- Keeps fingers away from a crosshead driven by compressed air. The mechanism is open above and below, so each valve takes two: 600 a year.
- Datum: the mechanism's centreline and the rear face of the front flange.
- The opening runs from the flange to a cylinder 180 mm behind it, between two walls whose inner faces are 47 mm either side.
- Both walls have a groove along their whole length, 2.2 mm wide and 3 deep. The guard goes in from the rear before the cylinder is fitted.
- Above the crosshead, two M3 button screws with 5.7 mm heads move past, 0.65 mm inside the upper groove. With the valve shut they stand on the centreline, 84.5 and 93.5 mm behind the flange, and must be reachable with the guard in place.
- No load but a hand's push. Air, 60 °C.

A hand must not reach the crosshead, yet a fitter must reach two screws on it. I use a flat plate, laser-cut from 2 mm 6061 sheet, that slides into the grooves. Flange and cylinder then trap it, so it needs no screws of its own.

It measures 179.5 x 99.5 mm. That leaves 0.5 mm of play in each direction for cutting tolerance, while each long edge still sits about 2.75 mm deep in its groove. The sheet stays flat because the moving screw heads pass only 0.65 mm from the groove: a stiffening bead pressed inward would hit them.

Two 7 mm holes lie over the screws when the valve is shut. They pass the 5.7 mm heads, so the screws can be fitted and removed through them. Only the upper guard needs the holes. Both get them, so there is one guard to cut and stock.

Left open, the upper guard's holes would not be safe. A fingertip can enter them, and for a round opening of 6 to 8 mm ISO 13857 asks for 5 mm to the nearest moving part. The screw heads pass 0.65 + 2 = 2.65 mm below the outer face, which is 2.35 mm short. The upper guard therefore gets a 0.5 mm aluminium plate, 30 x 20 mm, stuck over both holes from outside with thin acrylic tape after the screws are fitted and before air is connected. To reach the screws, a fitter shuts off and vents the air, prises the plate off with a blade, and sticks on a new one afterwards. Left open, the lower guard's holes would not be safe either. When the valve opens, the bellows collar, 61 mm across, travels back over them with the crosshead. Its radius of 30.5 mm and the stem's tilt of 0.65 mm there bring it 31.15 mm below the centreline. The guard's outer face lies 34 mm below, so 2.85 mm is left, which is 2.15 mm short. The lower guard therefore gets the same plate before air is connected, and keeps it, since there are no screws to reach behind it.

The model, in FreeCAD, shows the guard as cut, without the plate that is stuck on at assembly:

```python
"""Guard. Keeps fingers out of the crosshead's way.

x = 0 is the flange's front face, 22 mm ahead of the brief's datum, and x falls toward the cylinder.
y = 0 is the centreline, and z = 0 the sheet's lower face.
"""

import FreeCAD as App
import Part
from FreeCAD import Vector

BONNET_T = 22
BODY_W = 130
PLATE_T = 18
RAIL_END = 5
SHOE_L = 24
PIVOT_X = -BONNET_T - RAIL_END - SHOE_L / 2
GUARD_GROOVE_H = 3
GUARD_PLAY = 0.5
GUARD_HOLE = 7  # passes a screw's head; a plate stuck on at assembly covers both holes
LEVER = 73  # pivot to cam roller
CAM_X = PIVOT_X - LEVER
CYL_X = -310
CYL_L = 108
SHEET_T = 2
STRIKER_X = CAM_X + 5.5
STRIKER_HOLES = (-9, 0)

front, rear = -BONNET_T, CYL_X + CYL_L
length = front - rear - GUARD_PLAY
width = BODY_W - 2 * (PLATE_T - GUARD_GROOVE_H) - GUARD_PLAY
guard = Part.makeBox(length, width, SHEET_T, Vector((front + rear - length) / 2, -width / 2, 0))
for x in STRIKER_HOLES:
    guard = guard.cut(Part.makeCylinder(GUARD_HOLE / 2, SHEET_T + 2, Vector(STRIKER_X + x, 0, -1)))

result = guard
Part.show(result)
```
